Inside a plasma generator, one piece ties the heavy gas block to both side plates of the case and earths the plates to it. Measured from mid-height, the plates' inner faces lie at z = ±84 mm, and each is held by an M5 screw on one common axis; the block's flat side runs parallel to that axis, 6.5 mm away, with M5 threads 13 mm deep at z = ±35 mm in line with it. If the unit is lifted by one plate, up to 200 N acts sideways at one end; the place is dry and stays below 70 °C, and 400 are needed a year.

The axis is 6.5 mm from the block, so a bar 13 mm thick lies flat on the block with the end threads in its middle. I saw it from 6061-T6 bar, 16 mm wide and 168 mm long. It stays bare, because it carries the earth contact.

Two 5.5 mm cross holes at z = ±35 take the screws into the block. Each end is tapped M5, 12 mm deep.

The weakest section is at a cross hole, where 16 - 5.5 = 10.5 mm of width is left. With 200 N at 49 mm the stress is 200 x 49 / (10.5 x 13² / 6) = 33 MPa, far below the alloy's yield of about 275 MPa. A plain rectangle is therefore enough, and only sawing, drilling and tapping remain.

The part in CadQuery (millimetres):

```python
"""Pillar. Screwed to the earthed end of the inlet block, it carries both side plates."""

import cadquery as cq

BOTH = (-1, 1)
PIPE = 13.16
JACK = 2.84  # 4-40 UNC
PITCH = {3: 0.5, 4: 0.7, 5: 0.8, 6: 1.0, PIPE: 1.337, JACK: 0.635}
TAP_DRILL = {3: 2.5, 4: 3.3, 5: 4.2, 6: 5, PIPE: 11.5}
CLEAR = {2: 2.4, 3: 3.4, 4: 4.5, 5: 5.5}
WIDTH = 184
MID = WIDTH / 2
FLOOR = 8
INSIDE = MID - FLOOR
PLATE_SCREWS = [(77.5, 71), (77.5, -43), (314, 71), (331, -67)]  # into the cold plate, a post, the pillar and a post
POST_TAP = 12
OUTLET_X = 198.5
LEG_PITCH = 77
INLET_X = OUTLET_X + LEG_PITCH
BACK = -32
PILLAR_Y, PILLAR_W, PILLAR_T = -PLATE_SCREWS[2][1], 16, 2 * (PLATE_SCREWS[2][0] - INLET_X + BACK)
PILLAR_SCREWS = [(BACK, PILLAR_Y, s * 35) for s in BOTH]


def tap(body, face, size, depth):
    return (
        body.faces(face)
        .workplane(origin=(0, 0, 0))
        .cboreHole(TAP_DRILL[size], size, depth, depth + 1.5 * PITCH[size])
    )


p = (
    cq.Workplane("XY")
    .box(PILLAR_T, PILLAR_W, 2 * INSIDE)
    .faces(">X")
    .workplane(origin=(0, 0, 0))
    .pushPoints([(0, z) for *_, z in PILLAR_SCREWS])
    .hole(CLEAR[5])
)
for end in ("<Z", ">Z"):
    p = tap(p, end, 5, POST_TAP)

result = p
```
